A jumping robot leans by inflating one of its legs. The moving wall of the leg lies folded up inside it, rolls out downward under air pressure, and must roll back unaided when the air is let out.

- Datum: leg axis at the open rim, z up.
- The leg's air room is a half ellipsoid, 46 mm across and 45 high. Its mouth has a tapered bonding seat, from 49 mm across at z 0 to 46.2 at z 10.
- At rest nothing may hang below z 0.
- Rolled out, the ground pad must stand at least 25 mm below the rim.
- The pad is a disc 12 mm across and 2 thick, bonded under the centre.
- The pump gives up to 0.5 bar; the leg pushes with up to 30 N.
- The wall must have no second resting position.
- Make 15 a year.

Rolling out and back again calls for a springy rubber in one piece: polyurethane of 80 Shore A, cast hot in a printed mould that parts at the rim.

The wall is a half ellipsoid, 40 mm across, flattened at 39 mm height for the pad. It thickens from 1 mm at the crown to 1.3 mm at the root. The fold always rolls into a thicker wall, which drives it back. The wall stands on a solid ring 5 mm deep, because a shallow rim could hinge over and leave the leg out. The stroke is about 66 mm, which puts the pad 30 mm below the rim.

Outside a round-bottomed trough a lip 10 mm high tapers from 2.2 to 0.8 mm to fit the seat, with 0.1 mm for adhesive. At 0.5 bar the shell pulls with about 77 N on 15 cm2 of bond, or 0.05 MPa.

The model, in CadQuery:

```python
"""Leg shell. The lower shell of a leg: a tapered wall on a solid ring. Air rolls it inside out, and it rolls back by itself."""

from math import asin, degrees
import cadquery as cq

PLAY = 0.3  # the trough's inner edge lies so far inside the wall's outer radius, so that ring and wall merge
LEG_SHELL_R, LEG_SHELL_APEX, LEG_SHELL_H, LEG_SHELL_ROUND = 20, 46, 39, 4  # a half ellipsoid, flattened for the foot
LEG_ROOT_WALL, LEG_TOP_WALL = 1.3, 1  # the fold rolls into an ever thicker wall, which drives it back
LEG_RING_H = 5  # the wall stands on a solid ring that is too deep to turn over, so that a leg has no rest but the nested one
LEG_LIP = (22.2, 24.4, 23, 10)  # bore, outside at root and tip, height


def turned_lip(near, bore, floor, outline):
    """A shell's rim: a round-bottomed trough between two radii, over a floor, and outside it the lip, from its tip to its root."""
    bend = (bore - near) / 2
    return (
        cq.Workplane("XZ")
        .polyline([(bore, floor + bend), *outline, (0, 0), (0, floor + bend), (near, floor + bend)])
        .threePointArc((near + bend, floor), (bore, floor + bend))
        .close()
        .revolve(360, (0, 0, 0), (0, 1, 0))
    )


def leg_cup(side=0, top=0):
    """What lies so far under the pressure face of a leg's lower shell, at its side and at its top."""
    radius, apex, height = LEG_SHELL_R - side, LEG_SHELL_APEX - top, LEG_SHELL_H - top
    return (
        cq.Workplane("XZ")
        .lineTo(radius, 0)
        .ellipseArc(radius, apex, 0, degrees(asin(height / apex)), startAtCurrent=True)  # a true ellipse
        .lineTo(0, height)
        .close()
        .revolve(360, (0, 0, 0), (0, 1, 0))
        .faces(">Z")
        .edges()
        .fillet(LEG_SHELL_ROUND - top)
    )


outside, room = leg_cup(), leg_cup(LEG_ROOT_WALL, LEG_TOP_WALL)
bore, root, tip, height = LEG_LIP
lip = turned_lip(LEG_SHELL_R - PLAY, bore, LEG_RING_H, [(bore, height), (tip, height), (root, 0)])

result = outside.union(lip).cut(room)
```
